- Bottom of a bench mixer. It carries a sprung motor drive and the housing, and gives the machine its weight: 1.7 to 2.1 kg. Fingers lift it at both sides.
- Datum: bench z = 0, middle of the plan, y to the rear; mm.
- Feet: four, 20 across, 8 high, pitch 108 x 120.
- Housing: edge at z 25.5, about 147 x 156, with an outer lap 1.3 thick and 2.4 high. Its bosses face down at z 88, pitch 105 x 48, for 3.5 screws.
- Leaf hinge: M4 at x ±28, y -38, z 81.
- Return springs, bore 6.8: x ±29.5, y 14, seat z 63.
- Rubber stop rings, bore 9.7, outside 17, 2 thick: x 0, y 47, undersides at z 71.8 and 81, held by an M5 screw.
- Microswitch: two M2, 9.5 apart, about x 21, z 62, on a face at y 49.8.
- Motor: 42 across at y 14, down to z 24.
- Load: 30 N downward. Wiped with ethanol.
- 8,000 a year.

Weight and many seats at different heights point to one zinc die casting. Roughly 280 cm³ at 6.7 g/cm³ gives 1.9 kg; aluminium would give under 0.8 kg.

The floor is 5 mm thick. Eight cross ribs, 4 mm at the top, add mass without thick lumps. The seats stand on pillars, or on a web, with 1° of draft. The pillars for housing, hinge, springs and stop are cored from below.

The four housing posts are 14 mm across at the top and hollow, so a screw goes up inside and clamps through a 4 mm cap. The base's edge stops 0.3 mm short of the housing, so the screws clamp on the posts and not on the seam. A lip inside that edge enters the housing's lap with 0.4 mm of play.

Spigots centre the springs and the rubber rings. Each side has a recess 14 mm high, open below, for the fingers. Five holes are drilled and tapped after casting, and the base is powder coated.

The part in CadQuery (millimetres):

```python
"""Base."""

import math
import cadquery as cq

BOTTOM, SEAM, TOP = 7, 25.5, 107
SIDE_ARC = (75.5, BOTTOM), (69, 60), (61.5, TOP)
FRONT_ARC = (-80, BOTTOM), (-70, 60), (-54, TOP)
REAR_ARC = (80, BOTTOM), (72, 60), (55.5, TOP)
BROW_R, EDGE_R = 19, 2.5
DRAFT, ROOT_R = 1, 0.8  # for moulds and dies
LAP_H, LAP_WALL, LAP_PLAY = 2, 1.3, 0.4  # the housing laps a lip of the base
SEAM_GAP = 0.3  # so that the housing's screws clamp it on the posts
GRIP_HALF, GRIP_TOP_HALF, GRIP_TOP = 40.5, 34, 21  # finger recess in each side
GRIP_X = 44  # where it ends
FLOOR, BASE_WALL = 5, 4.5
TRAY, TRAY_Y = (139, 148), 0.5  # the open top
RIB, RIB_YS = 4, (-67, -58.5, -50, -26, -17, 48, 61.5, 69)  # ribs for weight
FOOT_D, FOOT_H, FOOT_PITCH = 20, 8, (108, 120)
POST_PITCH, POST_TOP, POST_D, POST_BORE, POST_CAP = (105, 48), 88, 14, 8, 4  # the housing's screw posts
HINGE_PILLAR_BORE, HINGE_CAP = 6.5, 12  # two pillars for the drive's hinge
SPRING_PILLAR_D, SPRING_SPIGOT_D, SPRING_SPIGOT_H = 13, 6, 10  # two for its springs
STOP_SPIGOT_D, PILLAR_WALL = 10, 2.5  # one for its stops
WEB_Y, WEB_L, WEB_T, WEB_TOP = 48, 28, 3.5, 67  # the touch switch's web
MOTOR_Y = 14
MOTOR_FACE = 77
PLATE_T = 4
HINGE_Y = -43
HINGE_X = 28
HINGE_FREE = 8
HINGE_ARM = 12
CLAMP_W = 10
SPRING_X = 29.5
SPRING_L = 14
STOP_Y = 33
STOP_GAP = 3.2
BUFFER_D = 17
BUFFER_T = 2
STRIKER, STRIKER_X = (14.5, 39), 6.5  # the setting screw in the plate, and along the switch's lever
SWITCH_PITCH = 9.5
SWITCH_Z = 62
FLOOR_TOP = BOTTOM + FLOOR
PLATE_TOP = MOTOR_FACE + PLATE_T
SPRING_SEAT, STOP_SEAT, STOP_TOP = MOTOR_FACE - SPRING_L, MOTOR_FACE - STOP_GAP - BUFFER_T, PLATE_TOP + BUFFER_T
CLAMP_YS = [HINGE_Y + side * (HINGE_FREE + CLAMP_W) / 2 for side in (-1, 1)]  # on the pillars, on the plate
HINGE_PILLARS = [(x, MOTOR_Y + CLAMP_YS[0]) for x in (-HINGE_X, HINGE_X)]
SPRINGS = [(-SPRING_X, MOTOR_Y), (SPRING_X, MOTOR_Y)]
STOP = (0, MOTOR_Y + STOP_Y)
SWITCH = (
    cq.Location((STRIKER[0] + STRIKER_X, WEB_Y + WEB_T / 2, WEB_TOP))
    * cq.Location((0, 0, 0), (0, 0, 1), 180)
    * cq.Location((0, 0, 0), (1, 0, 0), 90 - DRAFT)
    * cq.Location((0, SWITCH_Z - WEB_TOP, 0))
)
SWITCH_HOLES = [SWITCH * cq.Location((x, 0, 0)) for x in (-SWITCH_PITCH / 2, SWITCH_PITCH / 2)]


def taper(d, low, high, angle=DRAFT):
    """A round post or core, d across at its top, that widens downward by its draft."""
    foot_r = d / 2 + (high - low) * math.tan(math.radians(angle))
    return cq.Solid.makeCone(foot_r, d / 2, high - low, cq.Vector(0, 0, low))


def block(length, width, r, low, high, angle=DRAFT):
    """A block with rounded corners, sized at its top, that widens downward by its draft."""
    grow = (high - low) * math.tan(math.radians(angle))
    foot = cq.Sketch().rect(length + 2 * grow, width + 2 * grow).vertices().fillet(r + grow)
    head = cq.Sketch().rect(length, width).vertices().fillet(r)
    return (
        cq.Workplane()
        .placeSketch(foot.moved(cq.Location((0, 0, low))), head.moved(cq.Location((0, 0, high))))
        .loft()
    )


def form(inset=0):
    """The solid outer form of base and housing, or the same set in by a wall."""
    profile = (
        cq.Workplane("YZ", origin=(-100, 0, 0))
        .moveTo(*FRONT_ARC[0])
        .threePointArc(FRONT_ARC[1], FRONT_ARC[2])
        .lineTo(*REAR_ARC[2])
        .threePointArc(REAR_ARC[1], REAR_ARC[0])
        .close()
    )
    (foot_x, foot_z), (mid_x, mid_z), (top_x, top_z) = SIDE_ARC
    sides = (
        cq.Workplane("XZ", origin=(0, 100, 0))
        .moveTo(foot_x, 0)
        .lineTo(foot_x, foot_z)
        .threePointArc((mid_x, mid_z), (top_x, top_z))
        .lineTo(top_x, TOP + 5)
        .lineTo(-top_x, TOP + 5)
        .lineTo(-top_x, top_z)
        .threePointArc((-mid_x, mid_z), (-foot_x, foot_z))
        .lineTo(-foot_x, 0)
        .close()
    )
    if inset:
        profile = profile.offset2D(-inset)
        sides = sides.offset2D(-inset)
    body = profile.extrude(200).edges("|X and >Z").fillet(BROW_R - inset)
    return body.intersect(sides.extrude(200))


def slab(low, high):
    """All the space between two heights."""
    return cq.Workplane(origin=(0, 0, low)).rect(250, 250).extrude(high - low)


def band(inset, low, high):
    """The form between two heights, with its corners rounded."""
    return (
        form(inset)
        .intersect(slab(low, high))
        .edges()
        .filter(lambda e: low + 0.1 < e.Center().z < high - 0.1)
        .fillet(EDGE_R - inset)
    )


def grips(grow=0):
    """Both finger recesses, or the same grown by a wall."""
    return (
        cq.Workplane(origin=(0, 0, BOTTOM))
        .moveTo(GRIP_X - grow, 0)
        .rect(50, 2 * (GRIP_HALF + grow), centered=(False, True))
        .workplane(offset=GRIP_TOP + grow - BOTTOM)
        .moveTo(GRIP_X + 1.5 - grow, 0)
        .rect(50, 2 * (GRIP_TOP_HALF - grow / 3 + grow), centered=(False, True))
        .loft()
        .mirror("YZ", union=True)
    )


def pillar(d, seat, spigot_d, top):
    return taper(d, FLOOR_TOP - 1, seat).fuse(taper(spigot_d, seat, top))


def pillar_core(d, seat):
    return taper(d - 2 * PILLAR_WALL, BOTTOM, seat - PILLAR_WALL)


BASE_THREADS = [  # mouth, diameter, length
    *[(cq.Location((x, y, PLATE_TOP)), 4, HINGE_CAP) for x, y in HINGE_PILLARS],
    (cq.Location((*STOP, STOP_TOP)), 5, STOP_TOP - STOP_SEAT + PILLAR_WALL),
    *[(place, 2, WEB_T + 0.2) for place in SWITCH_HOLES]]

rib_profiles = (
    cq.Sketch()
    .push([(y, (FLOOR_TOP + SEAM) / 2) for y in RIB_YS])
    .trapezoid(RIB + 0.7, SEAM - FLOOR_TOP, 88.5)
)
ribs = cq.Workplane("YZ", origin=(-100, 0, 0)).placeSketch(rib_profiles).extrude(200)
tray = (
    block(*TRAY, 2, FLOOR_TOP, SEAM + LAP_H, -1.5)
    .translate((0, TRAY_Y, 0))
    .cut(grips(BASE_WALL))
    .cut(ribs)
    .edges()
    .filter(lambda e: e.BoundingBox().zmax < SEAM + 0.1)
    .fillet(ROOT_R)
)

base = (
    form()
    .intersect(slab(0, SEAM - SEAM_GAP))
    .cut(grips())
    .edges()
    .filter(lambda e: e.Center().z < SEAM - 1)
    .fillet(EDGE_R)
    .union(band(LAP_WALL + LAP_PLAY, SEAM - SEAM_GAP, SEAM + LAP_H))
    .cut(tray)
)

feet = cq.Workplane().rarray(*FOOT_PITCH, 2, 2)
base = base.cut(feet.eachpoint(taper(FOOT_D + 0.4, FOOT_H - 2, FOOT_H, 5)))

posts = cq.Workplane().rarray(*POST_PITCH, 2, 2)  # hollow posts: the housing is screwed from below
base = (
    base.union(posts.eachpoint(taper(POST_D, SEAM - 1, POST_TOP)))
    .cut(posts.eachpoint(taper(POST_BORE, BOTTOM, POST_TOP - POST_CAP)))
    .cut(posts.eachpoint(taper(4.3, POST_TOP - POST_CAP, POST_TOP, 2)))
)

hinges = cq.Workplane().pushPoints(HINGE_PILLARS)
base = (
    base.union(hinges.eachpoint(block(HINGE_ARM, CLAMP_W, 1, FLOOR_TOP - 1, PLATE_TOP).val()))
    .cut(hinges.eachpoint(taper(HINGE_PILLAR_BORE, BOTTOM, PLATE_TOP - HINGE_CAP)))
)

web = block(WEB_L, WEB_T, 1, FLOOR_TOP - 1, WEB_TOP)
base = base.union(web.translate((STOP_SPIGOT_D / 2 + WEB_L / 2, WEB_Y, 0)))

springs = cq.Workplane().pushPoints(SPRINGS)
base = (
    base.union(springs.eachpoint(
        pillar(SPRING_PILLAR_D, SPRING_SEAT, SPRING_SPIGOT_D, SPRING_SEAT + SPRING_SPIGOT_H)))
    .cut(springs.eachpoint(pillar_core(SPRING_PILLAR_D, SPRING_SEAT)))
)

stop = cq.Workplane().pushPoints([STOP])
base = (
    base.union(stop.eachpoint(pillar(BUFFER_D, STOP_SEAT, STOP_SPIGOT_D, STOP_TOP)))
    .cut(stop.eachpoint(pillar_core(BUFFER_D, STOP_SEAT)))
)

floors = base.faces("|Z").filter(lambda f: FLOOR_TOP - 0.1 < f.Center().z < SEAM + 0.1).vals()
roots = [e for floor in floors for wire in floor.innerWires() if wire.Length() < 100 for e in wire.Edges()]
base = base.newObject(roots).fillet(ROOT_R)

for place, d, length in BASE_THREADS:
    base = base.cut(cq.Workplane(cq.Plane(place)).circle(d / 2).extrude(-(length + 0.5)))

result = base
```
